Design the housing for the drive in a toy robot's right foot: 60,000 a year, indoors, greased gears. Peak output is 0.093 N m.

Datum: the wheel axle's axis; z 0 is the motor's front face, positive toward the lid.

- Motor: can 20 round, 15 across flats square to x, axis at (10.4, -6). Its 6.25 mm pinion enters with it.
- Gears: tip radius 9.8, on the 2 mm axle, which turns, and on a fixed 2 mm pin at (10.4, 6). The lowest wheels start at z 1.9 on the pin and z 4.1 on the axle.
- Lid: seats at z 12.6, with 4.3 mm bosses, 5 long, at (22.7, 0) and (-13.9, 0). Screws 2.3 x 7 come from the motor side.
- Sole: a fixed peg at (25.2, 20.3) tapers from 4.4 at z -4.9 to 4.8 at z 12.6, where its shoulder stands at z 12.75. The ankle post's face is at z -5.

The case must not turn with the wheels.

The case must hold a motor, two gear centres and its own reaction torque in one piece, which calls for an injection moulding. ABS is stiff enough, and the pin is pressed in.

The floor is 1.5 mm and the wall about 1.2 mm, with a gear room of 10.2 mm radius round 9.8 mm gears. Low collars on the floor hold the first wheels at their heights, 0.15 mm clear.

The screw well at (22.7, 0) needs a wall of its own: the well's radius is 2.4 mm, but a gear room with a plain straight side would come within 2.1 mm of its axis. That would leave a gap 2.5 mm wide and almost 4 mm high, through which grease could creep out and dust get in. So the gear room leaves a wall 1 mm thick round this well and the lid boss's socket above it; the wheels still clear that wall by 0.4 mm.

On the other side a cup 7 mm deep takes the motor. Six small ribs crush as it goes in, so it sits tight despite moulding tolerance. A 6.5 mm hole passes the fitted pinion.

An arm reaches out to a tube round the sole's peg. It is 32 mm from the axle, so the peak torque puts only 93/32 = 2.9 N on the peg. The tube fills the space between the peg's shoulder and the ankle post, with 0.15 mm at each end, and so also fixes the case sideways.

The part in CadQuery (millimetres):

```python
"""Right foot gear case."""

import math
import cadquery as cq


def polar(r, angle):
    return r * math.cos(math.radians(angle)), r * math.sin(math.radians(angle))


DRAFT, PIN_DRAFT = 0.75, 0.6  # on ribs, bosses and windows
ROOT_R = 0.6
PLAY = 0.15  # a side, between mouldings
CLEAR_D = 2.5
WELL_D = 4.8
BOSS_D = 4.2
CRUSH = 0.1  # a side: ribs that give way in a push fit
FINE = 0.5
PINION_Z = 10
WHEEL_Z = 38
CENTRES = FINE * (PINION_Z + WHEEL_Z) / 2
OUTPUT_W = 3.8
GEAR_STEP = 2.2
GEAR_BORE_D = 2.15
PIN_SEAT_D = 1.97
CASE_FLOOR = 1.5
CASE_WALL = 1.2
CASE_ROOM_R = 10.2
CASE_EARS, EAR_R, LID_BOSS_H, CASE_SEAT = [(22.7, 0), (-13.9, 0)], 3.7, 5, 7.2
MOTOR_D = 20
MOTOR_FLATS = 15
MOTOR_HOLE_D = 6.5
FOOT_STAGES = 4
SHIN_SEAM = 51
POST_X, POST_W, POST_PEGS = 48.5, 8, [(-12, 10), (6, 10)]
WHEEL_D = 30
DRIVE_AXLE = (38, WHEEL_D / 2)
FOOT_CASE_X, FOOT_CASE_LEAN = 6.5, 30


def narrowing(z0, z1, draft):
    """What a side loses between two heights."""
    return abs(z1 - z0) * math.tan(math.radians(draft))


def rod(d, z0, z1, draft, at=(0, 0)):
    """A round from z0 to z1: d across at z0, narrowing by the draft."""
    return cq.Workplane(obj=cq.Solid.makeCone(
        d / 2, d / 2 - narrowing(z0, z1, draft), abs(z1 - z0),
        cq.Vector(at[0], at[1], z0), cq.Vector(0, 0, z1 - z0)))


def slab(length, width, z0, z1, draft, at=(0, 0), way=(1, 0)):
    """A rectangle, its length along way, from z0 to z1: true size at z0, narrowing by the draft."""
    less = 2 * narrowing(z0, z1, draft)
    plane = cq.Plane(origin=(at[0], at[1], z0), xDir=(way[0], way[1], 0), normal=(0, 0, 1))
    return (
        cq.Workplane(plane)
        .rect(length, width)
        .workplane(offset=z1 - z0)
        .rect(length - less, width - less)
        .loft(ruled=True)
    )


def flatted(d, flats, z0, z1, draft, at):
    """A round with two flats square to x."""
    return rod(d, z0, z1, draft, at).intersect(slab(flats, 2 * d, z0, z1, draft, at))


def hull(circles, z0, z1, draft, grow):
    """A belt drawn round circles (u, v, radius), given anticlockwise, from z0 to z1, narrowing by the draft."""
    sides = []
    for (u0, v0, r0), (u1, v1, r1) in zip(circles, circles[1:] + circles[:1]):
        sides.append(math.atan2(v1 - v0, u1 - u0) - math.acos((r0 - r1) / math.hypot(u1 - u0, v1 - v0)))
    wires = []
    for z, more in ((z0, grow), (z1, grow - narrowing(z0, z1, draft))):
        arcs = []
        for k, (u, v, r) in enumerate(circles):
            half_turn = (sides[k] - sides[k - 1]) % math.tau / 2
            arcs.append([
                cq.Vector(u + (r + more) * math.cos(a), v + (r + more) * math.sin(a), z)
                for a in (sides[k] - 2 * half_turn, sides[k] - half_turn, sides[k])
            ])
        edges = []
        for arc, after in zip(arcs, arcs[1:] + arcs[:1]):
            edges.append(cq.Edge.makeThreePointArc(*arc))
            edges.append(cq.Edge.makeLine(arc[-1], after[0]))
        wires.append(cq.Wire.assembleEdges(edges))
    return cq.Workplane(obj=cq.Solid.makeLoft(wires, True))


def gear_level(k):
    return CASE_FLOOR + 0.4 + GEAR_STEP * k


def foot_lug():
    """Where the sole's forward peg passes the foot's gear case."""
    back, down = DRIVE_AXLE[0] - POST_PEGS[1][0], DRIVE_AXLE[1] - POST_PEGS[1][1]
    return polar(math.hypot(back, down), FOOT_CASE_LEAN + math.degrees(math.atan2(down, back)))


height = gear_level(FOOT_STAGES - 1) + OUTPUT_W + 0.3  # the seam with the lid
lay, motor, lug = polar(CENTRES, 30), polar(CENTRES, -30), foot_lug()

socket = (
    flatted(MOTOR_D + 0.04, MOTOR_FLATS + 0.04, 0, -8, -PIN_DRAFT, motor)
    .faces(">Z").edges().fillet(ROOT_R)
)

# outer form, with the motor's cup
r = CASE_ROOM_R + CASE_WALL
case_outline = [(*CASE_EARS[0], EAR_R), (*lay, r), (0, 0, r), (*CASE_EARS[1], EAR_R), (0, 0, r), (*motor, r)]
case = (
    cq.Workplane("XY")
    .box(80, 80, height + 2, centered=(True, True, False))
    .union(flatted(MOTOR_D + 2.3, MOTOR_FLATS + 2.5, 0.5, -7, PIN_DRAFT, motor))
    .edges(cq.selectors.BoxSelector((-30, -30, -0.01), (30, 30, 0.01)))
    .fillet(ROOT_R)
    .intersect(hull(case_outline, height + 1, -8, PIN_DRAFT, 0.15))
)

# lug for the sole's peg
reach = (lug[0] - lay[0], lug[1] - lay[1])
middle = ((lug[0] + lay[0]) / 2, (lug[1] + lay[1]) / 2)
case = (
    case
    .union(slab(math.hypot(*reach), 2.4, height + 1, 0.3, DRAFT, middle, reach))
    .union(rod(7.6, height + 1, -(SHIN_SEAM + FOOT_CASE_X - POST_X - POST_W / 2 - PLAY), DRAFT, lug))
    .cut(socket)
)

# crush ribs that grip the motor
ribs = [(x * (MOTOR_FLATS / 2 + 0.45 - CRUSH), y) for x in (1, -1) for y in (4.5, -4.5)]
ribs += [(0, y * (MOTOR_D / 2 + 0.45 - CRUSH)) for y in (1, -1)]
for x, y in ribs:
    case = case.union(rod(0.96, 0.2, -6, PIN_DRAFT, (motor[0] + x, motor[1] + y)))

# gear room
room = (
    hull([(*lay, CASE_ROOM_R), (0, 0, CASE_ROOM_R), (*motor, CASE_ROOM_R)], height + 2, CASE_FLOOR, PIN_DRAFT, 0.15)
    .faces("<Z").edges().fillet(ROOT_R)
)
# thrust collars of the first gears
room = (
    room
    .cut(cq.Workplane("XY", origin=(*lay, 0.5)).circle(5 / 2).extrude(gear_level(0) - PLAY - 0.5))
    .cut(rod(3.8, gear_level(1) - PLAY, 0.5, -DRAFT))
)
# a wall between the gear room and the screw well beside it
room = room.cut(rod(WELL_D + 1.9, height, 0, -PIN_DRAFT, CASE_EARS[0]))
case = case.cut(room)

# the axle's bore, the pin's seat and the hole for the motor's pinion
for d, top, place in ((GEAR_BORE_D, 5, (0, 0)), (PIN_SEAT_D, 5, lay), (MOTOR_HOLE_D, 2, motor)):
    case = case.cut(cq.Workplane("XY", origin=(*place, -1)).circle(d / 2).extrude(top + 1))

# screw wells, and seats for the lid's bosses
boss_seat = (
    cq.Workplane("XZ")
    .polyline([
        (0, height + 0.5),
        (BOSS_D / 2 + 0.17, height + 0.5),
        (BOSS_D / 2 + 0.08, height - LID_BOSS_H),
        (CLEAR_D / 2, height - LID_BOSS_H),
        (CLEAR_D / 2 - 0.03, height - CASE_SEAT - 0.5),
        (0, height - CASE_SEAT - 0.5),
    ])
    .close()
    .revolve(360, (0, 0, 0), (0, 1, 0))
)
for ear in CASE_EARS:
    case = case.cut(rod(WELL_D, height - CASE_SEAT, -2, -DRAFT, ear)).cut(boss_seat.translate((*ear, 0)))

case = case.cut(rod(5.3, height + 0.5, height - 25, PIN_DRAFT, lug))

# all beyond the seam
result = case.cut(
    cq.Workplane("XY", origin=(0, 0, height)).box(100, 100, 10, centered=(True, True, False))
)
```
